- Closes the underside of a forest harvester's front frame, between a removable belly guard and the hinge bulkhead. 40 a year.
- Positions run rearward from the front axle. The frame's side plates stand 510 mm apart; the bulkhead's front face is at 1,730.
- The guard lies against the underside and ends at 1,320. Three M10 bolts hold its rear edge from below, at 1,295, on the centreline and 200 to each side.
- The service opening above the guard must stay free up to 1,260.
- Load: a log lying lengthwise under the middle may carry half the machine, 48 kN.
- Mud, stones and stumps; the guard comes off for service.

The panel has to carry a log and give the guard's bolts something to hold. It is a flat rectangle of S355, laser-cut, 510 wide, and welded to both sides and the bulkhead. It starts at 1,270, which puts the bolts 25 mm behind its free edge and laps the guard by 50.

The log bends it as a strip built in at both sides: 48 kN × 510 / 8 = 3.06 kN m. At 15 mm thick and 460 long, less the middle bolt's hole, the section modulus is 16,875 mm³, so the stress is 181 MPa. At 10 mm it would be 408, above the steel's 355.

The 15 mm also gives the M10 threads one and a half diameters in the plate itself. No loose nuts are needed inside a closed frame.

The model, in OpenSCAD:

```openscad
// Front belly.

$fn = 96;

eps = 0.01;

FRAME_HALF = 270;
FRAME_WALL = 15;
FRAME_INSIDE = FRAME_HALF - FRAME_WALL;
BULKHEAD_Y = 1730;
GUARD_LONG = 1700;
GUARD_LAP = 50;
FRONT_GUARD_Y = 470;
GUARD_BOLTS = [for (x = [-200, 0, 200], side = [-1, 1]) [x, side * (GUARD_LONG / 2 - GUARD_LAP / 2)]];
OPENING = GUARD_LONG / 2 - GUARD_LAP;

module belly(start, end, middle) {
    difference() {
        translate([-FRAME_INSIDE, start, -FRAME_WALL / 2])
            cube([2 * FRAME_INSIDE, end - start, FRAME_WALL]);
        for (bolt = GUARD_BOLTS) {
            y = middle + bolt[1];
            if (start < y && y < end)
                translate([bolt[0], y, 0])
                    cylinder(d = 10, h = FRAME_WALL + 2 * eps, center = true);
        }
    }
}

belly(FRONT_GUARD_Y + OPENING, BULKHEAD_Y, FRONT_GUARD_Y);
```
